Exhaust air, up to 1,000 m³/h, leaves a solvent bench through this panel, which must spread the draw evenly across the width. Behind it the air rises in a plenum at about 2 m/s. The panel comes off to give access there.

Heights are from the floor, x from the bench's middle. The panel covers a window 1,300 mm wide, from 893 to 1,263 mm high, in a wall between side plates 1,393 mm apart. The free wall runs from 882 to 1,280 mm. M4 threads wait at x = ±662 mm, heights 998 and 1,158 mm.

Four shutters, stiff angles 1,290 mm long, are clamped to its back by thumb nuts on M5 studs at x = ±628 mm. Each has a straight upper edge 1,224 mm long, 1 mm below its studs' centres, and reaches 25 mm below them. Each slides 10 mm from shut to fully open and is normally set 6 mm open. Fitters push a 5 mm air probe through at the middle. Solvent vapour is heavier than air. Yearly need: 40.

Even draw comes from making the slots far tighter than the plenum behind them. Four slots, 1,224 mm long and set 6 mm open, have 0.029 m². At 0.278 m³/s the air passes at up to 9.5 m/s, over four times its speed in the plenum, so distance to the duct matters little.

The slots are 10 mm high at 75 mm pitch, from 927 mm up. The lowest sits near the deck, where heavy vapour lies; its shutter, fully open, ends 5 mm above the window's edge.

Beside each slot end is an upright 15 × 6 mm slot. It gives a 5 mm stud its 10 mm of travel, and its middle lies 1 mm above the main slot's, so the stops fall exactly at shut and fully open.

The panel is flat 1.5 mm 304, laser cut and passivated. Suction pulls its long strips back against the shutters, which stiffen them. At 1,387 × 388 mm it has 3 mm at each side for lifting out. The 5.5 mm screw holes allow 0.75 mm of misfit. A 6 mm probe hole at 948 mm stays clear of every shutter.

The model, in CadQuery:

```python
"""Slot panel, drawn lying on its back: x from the bench's middle, y the height from the floor, z = 0 the face against the wall."""

import cadquery as cq

WIDTH = 1397
SHEET = 1.5
PLATE = 2
CORNER_R = 5
INNER = WIDTH - 2 * PLATE
CLEAR = {4: 4.5, 5: 5.5, 6: 6.6, 12: 12.5, 16: 16.5, 22: 22.5, 63: 63.5}
STUD_WAY = 6
SLOT_L, SLOT_H, SLOT_OPEN, SLOT_PITCH = 1224, 10, 6, 75
SLOT_ZS = [927 + SLOT_PITCH * i for i in range(4)]
SHUTTER_X = 628
PROBE_D = 6
PROBE_Z = 948
SLOT_PANEL = (INNER - 6, 388)
SLOT_PANEL_Z = 1078
SLOT_PANEL_HOLES = [(x, SLOT_PANEL_Z + z) for x in (-662, 662) for z in (-80, 80)]

result = (
    cq.Workplane("XY")
    .moveTo(0, SLOT_PANEL_Z)
    .rect(*SLOT_PANEL)
    .extrude(SHEET)
    .edges("|Z")
    .fillet(CORNER_R)
    .pushPoints([(0, z) for z in SLOT_ZS])
    .slot2D(SLOT_L, SLOT_H)
    .cutBlind(SHEET)
    .pushPoints([(x, z + SLOT_OPEN - SLOT_H / 2) for z in SLOT_ZS for x in (-SHUTTER_X, SHUTTER_X)])
    .slot2D(SLOT_H + 5, STUD_WAY, 90)
    .cutBlind(SHEET)
    .pushPoints(SLOT_PANEL_HOLES)
    .circle(CLEAR[5] / 2)
    .cutBlind(SHEET)
    .pushPoints([(0, PROBE_Z)])
    .circle(PROBE_D / 2)
    .cutBlind(SHEET)
)
```
